Design the roof of the mouth for a toy beast: it closes the head from below and carries the jaw. Datum is the jaw's pivot, a steel pin 2 mm thick and 46.4 mm long, lying across the head in the joint plane.

- Head outline, half widths: 3 mm at 67 ahead, 16.6 at 51.5, 21 at 37.5, 23.3 at 5.5, 23.5 at 11.5 aft.
- The head's screw bosses end on the plane at 46.5 ahead, and at 19 ahead, 7 each side. They take 2.3 mm screws with 4.4 mm heads.
- A clear lens, 8.9 × 16.9 with a flange of 11 × 19, shines down at 29.5 ahead. The flange sits 6.5 below the plane.
- The jaw's two ears, 6 long, lie 16.4 to 18.4 from the middle. They swing back 25° and must stop there. The shut jaw's rim is 10.2 down, and its tip 57 ahead.
- The chassis's round nose, radius 23.3, is centred 28.5 aft. A 3 mm fin on it starts 3.3 aft.

A child pulls the jaw with 70 N. 200,000 a year.

A shallow ABS tray, 8.5 mm deep with 1.6 mm walls, follows the head's outline and leaves 1.7 mm to the shut jaw. Ten tapered teeth hang into that gap.

The pivot lies in the joint plane, so the tray holds the lower half of its bearing. A pull on the jaw therefore lands here. A 2.5 mm wall on each side of every ear carries the pin: 70 / (4 × 2 × 2.5) = 3.5 MPa when the pull is straight down at the pivot.

The ears pass through slots with 0.3 mm at each side. Each slot's rear end slopes with the open ear, from 5.7 to 7.1 mm behind the pivot, where the ear's rear edge arrives at 25°, so the slot is the stop. The floor is 3 mm thick there, and at least about 3 mm of it remains behind the slot.

A pull at the open jaw's tip sets these sizes. With plain 1.6 mm side walls, which hold 1.4 mm of the pin, and an upright stop about 10.5 mm down the ear, 70 N at 57 mm would load stop and pin with 70 × 57 / 10.5 = 380 N: 380 / (2 × 2 × 1.4) = 68 MPa, where ABS yields at about 40. The brief's ears, 2 × 6 mm, would fare worse: 70 × 57 / 2 / (2 × 6² / 6) = 166 MPa. Their pin holes would bear 380 / (2 × 2 × 2) = 48 MPa.

The jaw's designer is therefore asked for ears 10 mm long, 7 of it ahead of the pivot, and 4 mm thick, from 16.4 to 20.4 from the middle. The jaw's sides lie at 19.3 there and must swell out under them. The slots are cut for these ears and start 8.6 ahead. The stop's middle lies about 8.4 mm down the ear, so stop and pin take 70 × 57 / 8.4 = 475 N. That puts 475 / (2 × 2 × 4) = 30 MPa on the ears' holes, 475 / (2 × 4 × 3.3) = 18 on the stops and 70 × 57 / 2 / (4 × 10² / 6) = 30 in the ears. The pin pushes forward and down, 33° below the joint plane, so the half bearings hold only 1.5 of its 2 mm: 475 / (4 × 1.5 × 2.5) = 32 MPa on the walls. Until the jaw has the thicker ears, it still breaks under this pull.

The rear is cut to a radius of 24.3 mm round the chassis's nose, with a 5 mm notch for the fin. A 9 × 17 mm window with a raised seat takes the lens.

Three wells let screws in from below and leave 1.6 mm under their heads. It is injection moulded and parts on the joint plane, where the mould also forms the half bearing.

The part in build123d (millimetres):

```python
"""Palate. The origin is the toy's, not the pivot: x runs aft and z up, and the jaw's pivot lies at x = -56.5, z = 34."""

import math
from functools import cache
from build123d import *

WALL = 1.6
DRAFT = 0.7
RAKE = 0.03  # draft of the ends of lofted shells, as a slope
PLAY = 0.2  # running clearance on a moulded diameter
GAP = 0.3  # end float
SHAFT = 2
CLEAR = 2.6
WELL = 5
WELL_BOSS = 7.2
CHASSIS_HALF = 25
NOSE_R = 23.3
TURRET_X = -28
JAW_CAM = -53.2
JAW_CAM_W = 3
CHINE_Z = 34
LIP_Z = 25.5
PALATE = [(-123.5, 3, 0.9, 0.3, 0.7), (-122, 6.5, 1.9, 0.4, 0.8), (-118, 10.8, 4.8, 0.45, 0.9), (-113, 14.1, 8.2, 0.45, 1), (-108, 16.6, 8.5, 0.45, 1), (-94, 21, 8.5, 0.4, 1), (-84, 22.3, 8.5, 0.3, 1),
          (-62, 23.3, 8.5, 0.1, 1), (-45, 23.5, 8.5, 0.1, 1)]
JAW_AT, JAW_SWING, JAW_EAR, JAW_EAR_Y = (-56.5, CHINE_Z), 25, (7, 3.1), (16.4, 20.4)  # each ear's reach ahead of the pivot and, with its draft, behind it
PIN_WALL, JAW_STOP = 2.5, 29.2  # walls beside the ears, and the top of the thick floor that stops them
HEAD_SCREWS, TEETH = [(-103, 0), (-75.5, 7), (-75.5, -7)], [(-105, 7), (-97, 11.2), (-89, 13.8), (-81, 15.2), (-73, 16)]
PALATE_FLOOR = LIP_Z + WALL + 0.4
LENS_AT = (-86, 0)
LENS_L = 9
LENS_W = 17
CUT = Mode.SUBTRACT
FAR = 200


def side(y):
    """The plane y to the left of the middle: its x and y are the toy's x and z."""
    return Plane.XZ.offset(y)


def level(z):
    return Plane.XY.offset(z)


def box(x0, x1, y0, y1):
    x0, x1, y0, y1 = *sorted((x0, x1)), *sorted((y0, y1))
    return [(x0, y0), (x1, y0), (x1, y1), (x0, y1)]


def about(at, length, width):
    return box(at[0] - length / 2, at[0] + length / 2, at[1] - width / 2, at[1] + width / 2)


def draw(plane, sketch, depth, taper=DRAFT, mode=Mode.ADD):
    """Extrudes a flat sketch from the plane, narrowing by the draft. A negative depth goes the other way."""
    way, blocks = plane.z_dir * math.copysign(1, depth), []
    for face in sketch.faces():
        with BuildPart() as block:
            extrude(plane * face, abs(depth), dir=way)
            if taper:
                draft(block.faces().filter_by(plane, reverse=True), Plane(plane.origin, z_dir=way), taper)
        blocks.append(block.part)
    add(blocks, mode=mode)


def pad(plane, corners, depth, taper=DRAFT, radius=0, mode=Mode.ADD):
    with BuildSketch() as outline:
        Polygon(*corners, align=None)
        if radius:
            fillet(outline.vertices(), radius)
    draw(plane, outline.sketch, depth, taper, mode)


def pegs(plane, spots, d, depth, taper=DRAFT, mode=Mode.ADD):
    """Round bosses or holes, d across on the plane."""
    with BuildSketch() as outline:
        with Locations(*spots):
            Circle(d / 2)
    draw(plane, outline.sketch, depth, taper, mode)


def holes(plane, spots, d, depth, taper=0):
    pegs(plane, spots, d, depth, taper, CUT)


def even(rows, count):
    """Rows at even steps, on curves through the given ones that never overshoot."""
    steps = [math.hypot(b[0] - a[0], max(abs(v - u) for u, v in zip(a[1:], b[1:]))) for a, b in zip(rows, rows[1:])]
    rates = [[(v - u) / h for u, v in zip(a, b)] for a, b, h in zip(rows, rows[1:], steps)]
    slopes = [rates[0], *([2 * p * q / (p + q) if p * q > 0 else 0 for p, q in zip(a, b)] for a, b in zip(rates, rates[1:])), rates[-1]]
    out = []
    for i in range(count):
        s, k = i * sum(steps) / (count - 1), 0
        while k < len(steps) - 1 and s > steps[k]:
            s, k = s - steps[k], k + 1
        t, h = s / steps[k], steps[k]
        out.append([(1 + 2 * t) * (1 - t) ** 2 * a + t * (1 - t) ** 2 * h * p + t * t * (3 - 2 * t) * b + t * t * (t - 1) * h * q for a, b, p, q in zip(rows[k], rows[k + 1], slopes[k], slopes[k + 1])])
    return out


def arch(place, low, crest, high, rise, lean, full_low, full_high):
    """A section like a tunnel. Fullness 0.55 is an ellipse, 1 nearly square; place(across, up) gives its points."""
    flanks = [Edge.make_bezier(place(foot, 0), place(foot + way * lean * rise * full, rise * full), place(crest + (foot + way * lean * rise - crest) * full, rise), place(crest, rise))
              for foot, way, full in ((low, 1, full_low), (high, -1, full_high))]
    return Wire([*flanks, Edge.make_line(place(low, 0), place(high, 0))])


def hull(rows, base, way, wall=0, count=24):
    """A snout that stands on (way 1) or hangs from (-1) the height base; with a wall, the room in it, open at the rear."""
    past, rows = float(wall > 0), list(rows)
    if wall:
        room = []
        for a, (x, half, rise, lean, full), b in zip(rows[:1] + rows, rows, rows[1:] + rows[-1:]):
            flare, climb = math.atan2(b[1] - a[1], b[0] - a[0]), (b[2] - a[2]) / (b[0] - a[0])
            back = wall * max(math.sin(flare), x == rows[0][0])
            room.append((x + back, max(half - wall * math.cos(flare) * math.hypot(1, lean), 1) + lean * past, max(rise + climb * back - wall * math.hypot(1, climb), 0.3) + past, lean, full))
        rows = [*room[:-1], (rows[-1][0] + past, *room[-1][1:])]
    return Solid.make_loft([arch(lambda y, z: (x + RAKE * z, y, base + way * (z - past)), -half, 0, half, rise, lean, full, full) for x, half, rise, lean, full in even(rows, count)])


@cache
def palate_skin(wall=0):
    return hull(PALATE, CHINE_Z, -1, wall)


JAW_SLOT = JAW_AT[0] - JAW_EAR[0] - 1.6  # front end of the ears' slots
JAW_OPEN = [(JAW_AT[0] + JAW_EAR[1] / math.cos(math.radians(JAW_SWING)) + (CHINE_Z - z) * math.tan(math.radians(JAW_SWING)), z) for z in (FAR, 0)]  # the open ears' rear edge
PALATE_SEAT = CHINE_Z - WALL


@cache
def palate_windows():
    floor, high = level(LIP_Z - 1), CHINE_Z - LIP_Z + 2
    with BuildPart() as slots:  # the jaw's ears swing in these, and stop flat on their sloping rear ends
        for way in (1, -1):
            pad(floor, box(JAW_SLOT, TURRET_X, way * (JAW_EAR_Y[0] - GAP), way * (JAW_EAR_Y[1] + GAP)), high)
        pad(side(-FAR), [*JAW_OPEN, (FAR, 0), (FAR, FAR)], 2 * FAR, 0, mode=CUT)
    with BuildPart() as windows:
        add(slots.part)
        pegs(floor, [(TURRET_X, 0)], 2 * NOSE_R + 2, high)
        pad(floor, box(JAW_CAM - 1, TURRET_X, -JAW_CAM_W / 2 - 1, JAW_CAM_W / 2 + 1), high)
        pad(floor, box(PALATE[-1][0] - 0.3, 0, -CHASSIS_HALF, CHASSIS_HALF), high)
        pad(floor, about(LENS_AT, LENS_L, LENS_W), PALATE_FLOOR - LIP_Z + 1, 0, 2)
    return windows.part


with BuildPart() as room:
    add(palate_skin(WALL))
    pegs(level(CHINE_Z), HEAD_SCREWS, WELL_BOSS, LIP_Z - CHINE_Z, -DRAFT, CUT)
    for way in (1, -1):
        for near, far in ((JAW_EAR_Y[0] - GAP - PIN_WALL, JAW_EAR_Y[0] - GAP + 0.2), (JAW_EAR_Y[1] + GAP - 0.2, FAR)):  # walls on both sides of each ear carry the jaw's pin
            pad(level(CHINE_Z), box(JAW_SLOT - WALL, TURRET_X, way * near, way * far), LIP_Z - CHINE_Z, -DRAFT, mode=CUT)
        pad(level(JAW_STOP), box(JAW_AT[0], TURRET_X, way * (JAW_EAR_Y[0] - 1), way * FAR), LIP_Z - JAW_STOP, -DRAFT, mode=CUT)  # the thick floor behind the ear
with BuildPart() as palate:
    add(palate_skin())
    pegs(level(LIP_Z + 1.2), [(x, way * y) for x, y in TEETH for way in (1, -1)], 2.6, -2.7, 17)
    add(room.part, mode=CUT)
    pad(level(PALATE_FLOOR), about(LENS_AT, LENS_L + 2, LENS_W + 2), -1, 0, 3)  # the lens's seat
    add(palate_windows(), mode=CUT)
    holes(level(PALATE_SEAT), HEAD_SCREWS, WELL, LIP_Z - CHINE_Z, -DRAFT)
    holes(level(PALATE_SEAT), HEAD_SCREWS, CLEAR, WALL)
    holes(side(-FAR), [JAW_AT], SHAFT + PLAY, 2 * FAR)

result = palate.part
```
